The white dome of a robot's head gets a grey trim band, and this is its right half, from the window round to the back; 30 are needed a year. Heights are from the dome's lower edge. The dome's radius is 211 mm at 20 mm, 207 mm at 70 mm and 202 mm at 108 mm; below 23 mm a thicker rim stands out. The window's edge is 113 mm from the centre line at the bottom and about 105 mm at the top; its lower corners, at 23 mm height, are rounded to a radius of 15 mm. Two M4 button-head screws hold the dome at 45 mm height, 102 and 152 degrees round from the window, and they must stay reachable with the band in place. The band carries no load, but lives outdoors and must not lift at its edges.

The band has to lie close on a surface that curves both ways, or its edges will lift. PA12 powder printing follows the dome to about 0.3 mm and needs no tool; sanding and grey paint give the finish.

It is 3 mm thick and 83 mm tall, from 25 mm to 108 mm, just above the rim. Tape holds it over its whole area, so there are no screws of its own. The print and the formed dome can each stray by about 0.3 mm either way, so the gap between them can be up to 0.6 mm wider or narrower than drawn. A 0.04 mm transfer tape can't fill that, and the edges would lift; a 1.1 mm tape in a 1.1 mm gap could still fall 0.6 mm short. So the band stands 1.7 mm off the dome, on outdoor acrylic foam tape 2.3 mm thick. The gap then lies between 1.1 and 2.3 mm: the tape reaches across it everywhere, and is squeezed to about half at most. The band is pressed on until the tape grips along every edge.

It starts at the window's outline and ends 0.7 mm short of the centre line at the back, which leaves a neat 1.4 mm joint with the other half.

Six upright recesses, 18 x 64 mm and 1.3 mm deep, pattern the band and leave 1.7 mm of wall. Two of them lie at 102 and 152 degrees, over the dome's screws. A 9 mm hole in each, cut through the tape as well, passes the screw head, so the dome comes off with the band still on it.

The part in OpenSCAD (millimetres):

```openscad
// Right band. z is measured from the ground, and the dome's lower edge lies at z = 1155; the dome's axis is x = y = 0.

$fn = 96;
DOME_FN = 360;
eps = 1;

FILM = 1.7;  // gap for the foam tape, which is 2.3 thick until it is squeezed
SEAM = 1.4;
DOME_PROFILE = [[213, 1130], [211, 1175], [207, 1225], [202, 1263], [187, 1317], [163, 1362], [130, 1399], [96, 1422], [66, 1436]];  // r, z
BAND_Z0 = 1180;
BAND_Z1 = 1263;
BAND_T = 3;
BAND_SLOT_DEEP = 1.3;
BAND_TURN = 29;
BAND_SLOTS = [52, 68, 102, 118, 152, 168];  // degrees from the window
BAND_SLOT_W = 18;
BAND_SLOT_H = 64;
WINDOW_EDGE = [[113, 1178], [103, 1280], [80, 1380]];  // half width, z
WINDOW_R = 15;
DOME_TURNS = [-152, -102, 102, 152];
DOME_SCREW_Z = 1200;

// Cubic spline through DOME_PROFILE: chord lengths, chord directions and the tangents at the points.
last = len(DOME_PROFILE) - 1;
chord = [for (i = [0:last - 1]) norm(DOME_PROFILE[i + 1] - DOME_PROFILE[i])];
way = [for (i = [0:last - 1]) (DOME_PROFILE[i + 1] - DOME_PROFILE[i]) / chord[i]];

// Tangent at the end of a cubic through the four outermost points; a, b, c number the chords from that end.
function end_tangent(a, b, c) =
    let (
        bend = (way[b] - way[a]) / (chord[a] + chord[b]),
        next = (way[c] - way[b]) / (chord[b] + chord[c]),
        twist = (next - bend) / (chord[a] + chord[b] + chord[c])
    )
    way[a] - chord[a] * bend + chord[a] * (chord[a] + chord[b]) * twist;

// Evens out the curvature on both sides of each inner point.
function relax(m, rounds) = rounds == 0 ? m : relax([
    for (i = [0:last])
        i == 0 || i == last ? m[i] :
        (3 * (chord[i] * way[i - 1] + chord[i - 1] * way[i]) - chord[i] * m[i - 1] - chord[i - 1] * m[i + 1])
            / (2 * (chord[i - 1] + chord[i]))
], rounds - 1);

tangents = relax([
    for (i = [0:last])
        i == 0 ? end_tangent(0, 1, 2) :
        i == last ? end_tangent(last - 1, last - 2, last - 3) : way[i]
], 40);

// The head's skin as points in r and z, or the line that lies so deep under it.
function dome_line(depth = 0, steps = 8) = [
    for (k = [0:steps * last])
        let (
            i = min(floor(k / steps), last - 1),
            u = k / steps - i,
            a = tangents[i],
            b = 3 * way[i] - 2 * tangents[i] - tangents[i + 1],
            c = tangents[i] + tangents[i + 1] - 2 * way[i],
            p = DOME_PROFILE[i] + chord[i] * (a * u + b * u * u + c * u * u * u),
            t = a + 2 * b * u + 3 * c * u * u
        )
        p + [-t[1], t[0]] / norm(t) * depth
];

// Radius of the head's skin at z.
skin = [for (p = dome_line()) [p[1], p[0]]];
function dome_radius(z) = lookup(z, skin);
function dome_lean(z) = atan((dome_radius(z - 6) - dome_radius(z + 6)) / 12);

// Arc from a through b to c, for arcs that don't cross the -x direction of their centre.
function arc(a, b, c, steps = 32) =
    let (
        p = b - a,
        q = c - a,
        d = 2 * (p[0] * q[1] - p[1] * q[0]),
        centre = a + [q[1] * (p * p) - p[1] * (q * q), p[0] * (q * q) - q[0] * (p * p)] / d,
        r = norm(a - centre),
        from = atan2(a[1] - centre[1], a[0] - centre[0]),
        to = atan2(c[1] - centre[1], c[0] - centre[0])
    )
    [for (k = [0:steps]) let (w = from + (to - from) * k / steps) centre + r * [cos(w), sin(w)]];

// An outline in x and z, drawn out along y.
module prism(y0 = -500, y1 = -290) {
    translate([0, y1, 0])
        rotate([90, 0, 0])
            linear_extrude(height = y1 - y0)
                children();
}

module round_corners(radius) {
    offset(r = radius) offset(delta = -radius) children();
}

// Half section of the dome, or of the body that lies so deep under its skin.
module dome_section(depth = 0) {
    line = dome_line(depth);
    polygon(concat(line, [[0, line[len(line) - 1][1]], [0, line[0][1]]]));
}

module window_outline() {
    right = arc(WINDOW_EDGE[0], WINDOW_EDGE[1], WINDOW_EDGE[2]);
    left = [for (i = [len(right) - 1:-1:0]) [-right[i][0], right[i][1]]];
    round_corners(WINDOW_R)
        polygon(concat(right, left));
}

// On the head's skin, or so deep under it, with z along the normal.
module dome_screw(turn, depth = 0) {
    rotate([0, 0, turn])
        translate([0, -dome_radius(DOME_SCREW_Z), DOME_SCREW_Z])
            rotate([90 - dome_lean(DOME_SCREW_Z), 0, 0])
                translate([0, 0, -depth])
                    children();
}

module band_ring() {
    rotate_extrude($fn = DOME_FN)
        intersection() {
            difference() {
                dome_section(-FILM - BAND_T);
                dome_section(-FILM);
            }
            translate([0, BAND_Z0])
                square([250, BAND_Z1 - BAND_Z0]);
        }
}

module band_slots() {
    difference() {
        for (t = BAND_SLOTS)
            rotate([0, 0, t])
                prism(-230, -190)
                    translate([0, (BAND_Z0 + BAND_Z1) / 2])
                        round_corners(BAND_SLOT_W / 3)
                            square([BAND_SLOT_W, BAND_SLOT_H], center = true);
        rotate_extrude($fn = DOME_FN)
            intersection() {
                dome_section(BAND_SLOT_DEEP - FILM - BAND_T);
                translate([0, BAND_Z0])
                    square([250, BAND_Z1 - BAND_Z0]);
            }
    }
}

// Drawn turned by BAND_TURN, the way it lies in the printer.
module right_band() {
    rotate([0, 0, BAND_TURN])
        difference() {
            intersection() {
                band_ring();
                translate([SEAM / 2, -250, BAND_Z0 - eps])
                    cube([250, 500, BAND_Z1 - BAND_Z0 + 2 * eps]);
            }
            prism(y1 = -50) window_outline();
            band_slots();
            for (t = DOME_TURNS)
                if (t > 0)
                    dome_screw(t, -4)
                        translate([0, 0, -6])
                            cylinder(d = 9, h = 6);
        }
}

right_band();
```
